- Role: one pocket of a tool disc. It holds a tool holder by its flange; the machine pushes the holder in and pulls it out sideways, with no other actuator.
- Datum: the holder's axis in the pocket; +x is the open side.
- Holder: ISO 7388-1 size 30, hardened steel, flange 50 mm across. It has a 60° V groove with a 44.3 mm root diameter.
- The fork hangs under a disc whose edge is at x = −35. The disc will be made to suit it.
- Neighbouring pockets are 138 mm away.
- Load: a 3 kg tool hangs in it while the disc turns at 20 rpm. About 50 N should push it in.
- The holder must not be scratched. Dust is present.
- 160 a year.

With no actuator, the fork itself has to spring. Acetal springs back after bending and is softer than the holder, so 8 mm sheet is milled into two fingers.

A V ridge round the 44.8 mm seat enters the groove with 0.1 mm of play above and below, and carries the tool's weight. The mouth is 42.9 mm wide. The ridge's edge is 3.55 mm thick and the groove's floor only 3.46 mm wide, so the edge rides on the flanks, where they are 44.45 mm across, and each finger opens 0.78 mm. A 40 × 28 mm slot behind the seat lengthens the fingers. At the waist each is about 9.2 mm wide and 40 mm from the contact. That gives 3 × 2,800 × 528 / 40³ × 0.78 = 54 N a finger, at 0.7% strain.

20° lead-ins guide the holder in, but don't set the push: the groove meets the corners of the mouth at acos(42.9 / 44.45) = 15°, and this slope falls to nothing as the fingers open. Dry acetal on steel has a friction of about 0.2, which the V's flanks double to 0.4, or 22°. The push peaks at a slope of 5°, where the fingers are 0.69 mm open and press with 48 N each: 2 × 48 × tan(5° + 22°) = 49 N. Two 5.5 mm holes at x = −70 and −50 hold the root. The ridge is bevelled from both faces.

The part in build123d (millimetres):

```python
"""Tool fork. Two springy fingers whose V ridge snaps into the groove of an ISO 7388-1 size 30 holder, with about 50 N."""

import math
from build123d import *

X = Vector(1, 0, 0)
Z = Vector(0, 0, 1)
BOTH = (-1, 1)
CLEAR = {3: 3.4, 4: 4.5, 5: 5.5, 6: 6.6, 8: 9, 10: 11, 12: 13.5, 16: 17.5, 20: 22}
GROOVE_ROOT = 44.3
GROOVE_APEX = 38.3
GROOVE_ANGLE = 60
GROOVE_PLAY = 0.1
FORK_T, FORK_W, FORK_SEAT, FORK_SCREWS = 8, 60, 44.8, [(-70, 0), (-50, 0)]
FORK_SNAP, FORK_LEAD_IN, FORK_TIP, FORK_WAIST, FORK_SLOT = 0.7, 20, 16, (-34, 23), (-40, 28, 8)  # each finger's barb and its angle; the slot's end, width and radius


def boss(d, points, way, length, mode=Mode.ADD):
    with Locations(*[Plane(p, z_dir=way) for p in points]):
        Cylinder(d / 2, length, align=(Align.CENTER, Align.CENTER, Align.MIN), mode=mode)


def holes(d, points, way, depth):
    boss(d, points, way, depth, Mode.SUBTRACT)


def on_z(z, points):
    return [(x, y, z) for x, y in points]


def outline(plane, points, radius=0):
    with BuildSketch(plane) as sketch:
        Polygon(*points, align=None)
        if radius:
            fillet(sketch.vertices(), radius)
    return sketch.sketch


def turned(points):
    """Half the section of a round piece, as radius and height."""
    return outline(Plane.XZ, points)


def groove_half(d):
    """Half the width of a holder's groove at that diameter."""
    return (d - GROOVE_APEX) / 2 * math.tan(math.radians(GROOVE_ANGLE / 2))


FORK_BEVEL = FORK_T / 2 + GROOVE_PLAY - groove_half(FORK_SEAT)  # how deep the bevel on each face goes
FORK_RAMP = FORK_SEAT / 2 * math.cos(math.acos((GROOVE_ROOT - 2 * FORK_SNAP) / FORK_SEAT) + math.radians(FORK_LEAD_IN))  # from the seat's middle to the line of a lead-in

root, run, (end, wide, radius) = FORK_SCREWS[0][0] - 12, FORK_BEVEL / math.tan(math.radians(GROOVE_ANGLE / 2)), FORK_SLOT
side = [(root, 14), FORK_WAIST, (-10, FORK_W / 2), (FORK_TIP, FORK_W / 2)]
ridge = lambda u: [(0, 0), (0, -FORK_T), (u + run, -FORK_T), (u, FORK_BEVEL - FORK_T), (u, -FORK_BEVEL), (u + run, 0)]
with BuildPart() as piece:
    with BuildSketch():
        Polygon(*[(x, -y) for x, y in side], *side[::-1], align=None)
        with Locations((end / 2, 0)):
            RectangleRounded(-end, wide, radius, mode=Mode.SUBTRACT)
    extrude(amount=-FORK_T)
    revolve(turned(ridge(FORK_SEAT / 2)), Axis.Z, mode=Mode.SUBTRACT)
    for s in BOTH:
        along = X.rotate(Axis.Z, s * FORK_LEAD_IN)
        across = Z.cross(along) * s
        extrude(outline(Plane((0, 0, 0), x_dir=across, z_dir=across.cross(Z)), ridge(FORK_RAMP)), amount=FORK_SEAT, dir=along, mode=Mode.SUBTRACT)
    holes(CLEAR[5], on_z(0, FORK_SCREWS), -Z, FORK_T)

result = piece.part
```
